Owners of a small walking robot change its three AAA cells through an opening in the belly, and this door closes it. From the front face of a crossbar behind the opening, the frame runs 58.7 mm forward; it is 35.6 mm wide and narrows over the last 7 mm to 25.2. The bar is 3.2 mm deep from front to rear and has two slots right through it, 9.6 mm wide and 1.75 high, centred 8 mm either side of the middle; their upper faces are level with the frame's underside, on which the door lies. One M2 screw enters the frame on the centreline, 54.9 mm ahead of the bar. The door has to hold 35 g of cells and bear a 20 N pull near the bar, and it must come away by hand once the screw is loose. The yearly number is 60.

With a single screw at the front, the rear edge has to hook in. Two tongues, each 9 mm wide, reach through the bar's slots. They keep the door's full thickness of 1.6 mm, since a thinned tongue would be the weakest spot. If they take the whole 20 N, each carries 10 N at about 2 mm: 20 N mm on 9 × 1.6² / 6 = 3.8 mm³, or 5 MPa.

The door is a flat ABS print, made with its inner face on the bed. The tongues' tips are chamfered by 0.5 mm at the sides and on the outer face, so they find their slots when the door is slid back. A gap of 0.3 mm is left to the bar. Four grooves 0.4 mm deep on the outside give a finger some grip for pulling it forward. The screw passes a 2.5 mm hole.

CAD program (build123d, mm):

```python
"""Battery door, as fitted: Y runs to the rear, Z up. The bar's front face is at Y = 11.7, the door's outer face at Z = 13.8."""

from build123d import *

wall = 1.5
slip = 0.3  # between printed faces that pass each other
clear_d = 2.5
belly_z, belly_t = 13.8, 1.6
trunk_x, nose_x, nose_y, tail_x, tail_y = 16.2, 12, -51.6, 12.6, 62
trunk_side = [(nose_x, nose_y), (trunk_x, -44.5), (trunk_x, 50), (tail_x, tail_y)]
plate_edge = 0.5
bay_x = 16.3
frame_side = [(12.6, -47), (bay_x + wall, -40), (bay_x + wall, 38), (trunk_x, 41), *trunk_side[2:]]
door_screw_y = -43.2
bar_y = 11.7
bar_w = 3.2
tongue_w = 9
tongue_x = 8
grip_y, grip_pitch, grip_count, grip_size = -26, 2.4, 4, (14, 1.2, 0.4)
UP = (Align.CENTER, Align.CENTER, Align.MIN)
CUT = Mode.SUBTRACT


def pair(x, y, z=0):
    return [(x, y, z), (-x, y, z)]


def level(z):
    return Plane.XY.offset(z)


def rounded(points, radius=0):
    with BuildSketch() as outline:
        with BuildLine():
            Polyline(*points, close=True)
        make_face()
        if radius:
            fillet(outline.vertices(), radius)
    return outline.sketch


def plan(side, inset=0):
    """An outline in plan from its right half."""
    with BuildSketch() as outline:
        add(rounded([*side, *[(-x, y) for x, y in reversed(side)]], 2.5))
        if inset:
            offset(amount=-inset)
    return outline.sketch


with BuildPart() as door:
    with BuildSketch(level(belly_z)):
        add(plan(frame_side))
        with Locations((0, bar_y - slip)):
            Rectangle(40, 80, align=(Align.CENTER, Align.MIN), mode=CUT)
        with Locations((0, door_screw_y)):
            Circle(clear_d / 2, mode=CUT)
    extrude(amount=belly_t)
    with Locations(*pair(tongue_x, bar_y - slip, belly_z)):
        Box(tongue_w, bar_w + slip, belly_t, align=(Align.CENTER, Align.MIN, Align.MIN))
    tips = door.edges().group_by(Axis.Y)[-1]
    chamfer(tips.filter_by(Axis.Z) + tips.group_by(Axis.Z)[0], plate_edge)
    with Locations((0, grip_y, belly_z)), GridLocations(0, grip_pitch, 1, grip_count):
        Box(*grip_size, align=UP, mode=CUT)

result = door.part
```
